A sideboard needs a top to serve from or stand a television on. Positions are in mm: x from mid-length, y back from the uprights' front edges.

- It rests on three 20 thick uprights at x = 0 and ±1025. Each has 8 mm dowels at y = 46, 136, 250 and 340, standing 15 proud, and cam connectors at y = 78, 193 and 308, whose bolts have a 15 long thread for a 5 mm hole.
- The back panel, 6 thick and 2044 long, has its front face at y = 370 and reaches 7.5 into the top.
- Four door catches hang below, at x = ±494.5 and ±530.5, on 3 mm screws that enter 10 at y = 42 and 58.
- Two wall straps at x = ±900 pull back on the rear edge, at y = 385, with 75 N each. Their screws are 4 × 25.
- Inset doors shut below the top with a gap of 3 mm and meet at mid-bay, so 500 N there must cause less than 3 mm of sag.
- The upper face stays unbroken.
- Plan limit 2400 × 480. Yearly need: 300.

Sag and the blind holes set the thickness. With 22 mm of edge-glued acacia, grain lengthwise, and only 385 mm of depth counted, 500 N in the middle of the 1005 mm between uprights gives about 3.1 mm at 10 GPa if the bay is taken alone. But the board runs on in one piece over the middle upright, and the connectors hold its far end down. That brings the sag to 0.72 × 3.1 = 2.2 mm, and the doors stay free. Even with the bay taken alone, the bending stress is only 125,600 / 31,000 = 4 MPa.

All holes for uprights and catches are blind and come from the underside. The deepest, 16 mm, leave 6 mm under the upper face. The router cuts them together with the back's groove, 6.5 mm wide and 8 mm deep, and the stepped moulding along front and ends.

The strap screws go into the rear edge and pass over the groove. Their pilots lie 15 mm above the underside, midway between the groove's floor and the upper face. That leaves 5.6 mm of wood on either side of a 2.8 mm hole.

The finished board is 2140 × 420 mm and overhangs the uprights' front by 35 mm.

CAD program (CadQuery, mm):

```python
"""Top."""

import cadquery as cq

BOARD = 22
PANEL = 20
DOOR_W = 498
GAP = 3
OPEN_W = 2 * DOOR_W + 3 * GAP
CASE_D = 385
OVERHANG = 35
END_X = OPEN_W + PANEL
TOP_L = 2 * END_X + PANEL + 2 * OVERHANG
MOULDING = [(0, 6, 4), (7, 6, 4), (14, 10, 8)]  # steps from the outer face: set-back, height, radius
ARRIS = 1.5
BACK_Y = 370
GROOVE_W = 6.5
GROOVE_D = 8
BACK_L = 2 * OPEN_W + PANEL + 2 * GROOVE_D - 2
DOWEL = 8
FACE_HOLE = 16
DOWEL_Y = (46, 136, 250, 340)
FIX_Y = (78, 193, 308)  # cam connectors
BOLT_PILOT = 5
BOLT_DEEP = 16
PILOT = 2.8
SMALL_PILOT = 2.1
SHORT_DEEP = 12
EDGE_DEEP = 26
STRAP_X = 900
STRAP_Z = (BOARD + GROOVE_D) / 2  # their screws lie midway between the back's groove and the top's face
CATCH_OFF = 18
CATCH_SCREW_Y = (42, 58)

UPRIGHT_X = (-END_X, 0, END_X)
BAY_X = [s * (OPEN_W + PANEL) / 2 for s in (-1, 1)]
BOARD_DOWELS = [(x, y) for x in UPRIGHT_X for y in DOWEL_Y]
BOARD_FIXINGS = [(x, y) for x in UPRIGHT_X for y in FIX_Y]
CATCH_X = [x + s * CATCH_OFF for x in BAY_X for s in (-1, 1)]
CATCH_SCREWS = [(x, y) for x in CATCH_X for y in CATCH_SCREW_Y]
STRAP_PILOTS = [(s * STRAP_X, 0) for s in (-1, 1)]


def moulded_board():
    """The board upside down: its underside is at z = 0, its upper face at z = -22."""
    board = cq.Workplane("XY")
    z = -BOARD
    for back, high, radius in MOULDING:
        step = (
            cq.Workplane("XY", origin=(0, back - OVERHANG, z))
            .box(TOP_L - 2 * back, CASE_D + OVERHANG - back, high, centered=(True, False, False))
            .faces(">Z").edges("not >Y").fillet(radius)
        )
        board = board.union(step)
        z += high
    board = board.faces("<Z").edges("not >Y").fillet(ARRIS)
    groove = (
        cq.Workplane("XY", origin=(0, BACK_Y + GROOVE_W / 2, 0))
        .slot2D(BACK_L + GROOVE_W, GROOVE_W)
        .extrude(-GROOVE_D)
    )
    return (
        board.cut(groove)
        .faces(">Z").workplane(origin=(0, 0, 0))
        .pushPoints(BOARD_DOWELS).hole(DOWEL, FACE_HOLE)
    )


strap_pilots = (
    cq.Workplane("XZ", origin=(0, CASE_D, -STRAP_Z))
    .pushPoints(STRAP_PILOTS)
    .circle(PILOT / 2)
    .extrude(EDGE_DEEP)
)

top = (
    moulded_board()
    .faces(">Z").workplane(origin=(0, 0, 0))
    .pushPoints(BOARD_FIXINGS).hole(BOLT_PILOT, BOLT_DEEP)
    .faces(">Z").workplane(origin=(0, 0, 0))
    .pushPoints(CATCH_SCREWS).hole(SMALL_PILOT, SHORT_DEEP)
    .cut(strap_pilots)
)

result = top
```
